Four planets form the fast first stage of a gearbox inside a conveyor roller that people work beside all shift, so quiet running matters most. They turn on 3 mm hardened pins 11.2 mm from the axis, between an 18-tooth steel sun and a fixed 46-tooth steel ring, both module 0.7 with a 20 degree pressure angle and teeth 0.05 mm thinner than nominal; measured from the carrier's face, the sun's teeth reach from 1 to 9 mm and the pads that keep the planets in place stand at 7.9 mm. The sun brings up to 0.22 N m at 5,000 rpm, the grease must last for life, the motor cuts out at 105 °C, and 200,000 planets are needed a year.

Noise decides the material here, because the load is small. Each planet takes 220 / (6.3 x 4) = 8.7 N from the sun. Over the 6.7 mm in mesh, that bends a tooth with roughly 8.7 / (6.7 x 0.7 x 0.28) = 7 MPa. Glass-filled nylon carries this easily, runs more quietly on steel than steel would, and bears the 105 °C. Injection moulding makes the teeth and the bore in one shot.

The sun and ring fix the tooth count: (46 - 18) / 2 = 14. The teeth are 0.05 mm thinner than nominal, like those they meet. That gives 0.1 mm of backlash, so the nylon can grow with heat and moisture without jamming.

The planet is 7.5 mm wide and has 0.2 mm of play at each end. Its bore is 3.15 mm, for 0.15 mm of play on the pin, and 2.45 mm of material remains between bore and tooth roots.

CAD program (build123d, mm):

```python
"""First planet. Its z = 0 is the end at the pads, 7.7 mm from the carrier's face, and z runs toward the carrier."""

import math
from build123d import *

MODULE = 0.7
PLANET = 14
PRESSURE_ANGLE, THINNING = 20, 0.05  # each tooth gives half of the backlash
PLANET1_L = 7.5
PLANET1_BORE = 3.15
GATE_R, GATE_POCKET_D, GATE_POCKET_DEPTH = 3, 1.6, 0.3  # sunk gate of the moulded planets


def teeth(count, addendum=1, dedendum=1.25, thinning=THINNING):
    """An involute spur outline, with a tooth on +x."""
    pitch = MODULE * count / 2
    base = pitch * math.cos(math.radians(PRESSURE_ANGLE))
    root, tip = pitch - dedendum * MODULE, pitch + addendum * MODULE
    foot = max(base, root)

    def involute(r):
        angle = math.acos(base / max(r, base))
        return math.tan(angle) - angle

    def flank(r, tooth, side):
        half = (math.pi * MODULE / 2 - thinning) / (2 * pitch) + involute(pitch) - involute(r)
        angle = 2 * math.pi * tooth / count + side * half
        return r * math.cos(angle), r * math.sin(angle)

    with BuildSketch() as outline:
        with BuildLine():
            for n in range(count):
                for side in (-1, 1):
                    ThreePointArc([flank(r, n, side) for r in (foot, (foot + tip) / 2, tip)])
                    if root < foot:
                        Line(flank(root, n, side), flank(foot, n, side))
                RadiusArc(flank(tip, n, -1), flank(tip, n, 1), -tip)
                RadiusArc(flank(root, n, 1), flank(root, n + 1, -1), -root)
        make_face()
    return outline.sketch


with BuildPart() as planet:
    extrude(teeth(PLANET), PLANET1_L)
    Hole(PLANET1_BORE / 2)
    with Locations((GATE_R, 0, 0)):
        Hole(GATE_POCKET_D / 2, GATE_POCKET_DEPTH)

result = planet.part
```
